When a vacuum switch opens, its arc throws metal vapour that would coat the ceramic wall and short it. Two identical pieces, mouth to mouth, must enclose the contacts and catch it. Datum: the top of a ledge in the ceramic, which carries the lower piece.

- Ledge: 43 mm bore, within a 49 mm tube. Its inner edge and its corner with the tube have 0.3 mm radii. The upper piece lies on the lower one, and both are brazed.
- The contacts are 30 mm across. Their 6 mm gap is centred on the joint between the pieces. Keep at least 5 mm from their edges.
- The contacts pass through the far ends during assembly; 20 mm stems stay there, with at least 6 mm clear all round while the gap is open.
- Free depth for each piece: 25 mm from the joint.
- The pair floats electrically and sees 75 kV impulses.
- No fixture can centre it in the furnace, at about 800 °C.
- 60,000 pieces a year.

Each piece is a half shell with a brim. The body is 42 mm outside, so it drops through the 43 mm ledge, and 40.8 mm inside, which leaves 5.4 mm to the contacts.

The lower brim lies flat on the ledge, because the bend beneath it has a radius of only 0.5 mm. It turns flat 21.5 mm from the axis, where the ledge begins. In the furnace this point moves out by 0.20 mm as the copper grows, and by up to 0.08 mm more with the play that is left; the 0.3 mm radius of the ledge's edge allows both. A bend of 1.22 mm, twice the sheet's thickness, would turn flat only at 22.2 mm. It would ride on the ledge's edge and hold the brim up by 0.1 mm, and by over 0.2 mm in the furnace.

The brim's outer edge is rounded by 0.4 mm on the side that meets the ledge. As the copper grows, a square edge would climb the 0.3 mm radius in the ledge's corner with the tube, and lift the brim by at least 0.1 mm.

The end narrows to a 33 mm hole. A contact passes with 1.5 mm all round, and a stem keeps 6.5 mm. At 23 mm deep, the shell lets a line grazing the contact edge move out only 1.5 mm in about 17, so vapour flies on towards the end of the bottle and not to the wall beside it.

Copper spreads the arc's heat. It also centres the shell: the brim is 48.4 mm across, and in the furnace it outgrows the ceramic by about 12 × 10⁻⁶ × 780 × 48.4 = 0.45 mm, taking up most of the 0.6 mm of play.

The 0.61 mm sheet is drawn, restruck to tighten the bend, pierced and trimmed. Then the brim's edge is coined round, and the piece is tumbled bright. The hole's edge is rolled at 1.4 mm radius, which hides its cut metal from the field.

CAD program (FreeCAD, mm):

```python
"""Vapour shield. One half. Two lie brim to brim on the envelope's ledge, shut round the contacts, and float electrically."""

import math

import FreeCAD as App
import Part
from FreeCAD import Vector

CURL, CURL_R = 225, 1.4  # each shield's rim is rolled through so many degrees, which hides its cut edge
SHIELD_D, SHIELD_H, SHIELD_T, SHIELD_R, SHIELD_HOLE = 42, 23, 0.61, 3, 33  # each half of the vapour shield
BRIM_D = 48.4  # it grows to the ceramic's bore in the furnace, which centres it
BEND_R = 0.5  # restruck, so that the brim lies flat on the ledge and doesn't ride on its edge
EDGE_R = 0.4  # clears the 0.3 radius in the ledge's corner with the tube


def arc(centre, radius, start, end):
    """An arc in the XZ plane, about an (r, z) centre, from one angle to another."""
    points = []
    for angle in (start, (start + end) / 2, end):
        a = math.radians(angle)
        points.append(Vector(centre[0] + radius * math.cos(a), 0, centre[1] + radius * math.sin(a)))
    return Part.Arc(*points).toShape()


def line(start, end):
    return Part.LineSegment(start, end).toShape()


def drawn(depth, rim):
    """One face of the sheet, from the curl's cut edge to the brim's end at radius rim, so deep into the metal."""
    wall = SHIELD_D / 2
    curl = arc(centre, CURL_R - depth, start, 270)
    corner = arc((wall - SHIELD_R, SHIELD_R - SHIELD_H), SHIELD_R - depth, -90, 0)
    bend = arc((wall + BEND_R, -BEND_R), BEND_R + depth, 180, 90)
    return [
        curl,
        line(curl.lastVertex().Point, corner.firstVertex().Point),
        corner,
        line(corner.lastVertex().Point, bend.firstVertex().Point),
        bend,
        line(bend.lastVertex().Point, Vector(rim, 0, depth)),
    ]


centre = (SHIELD_HOLE / 2 + CURL_R, CURL_R - SHIELD_H)
start = 270 - CURL

edge = arc((BRIM_D / 2 - EDGE_R, EDGE_R), EDGE_R, -90, 0)
outer = drawn(0, BRIM_D / 2 - EDGE_R)
inner = drawn(SHIELD_T, BRIM_D / 2)
ends = [
    line(outer[0].firstVertex().Point, inner[0].firstVertex().Point),
    edge,
    line(edge.lastVertex().Point, Vector(BRIM_D / 2, 0, SHIELD_T)),
]
profile = Part.Face(Part.Wire(Part.sortEdges(outer + inner + ends)[0]))
shell = profile.revolve(Vector(0, 0, 0), Vector(0, 0, 1), 360)

result = shell
Part.show(result)
```
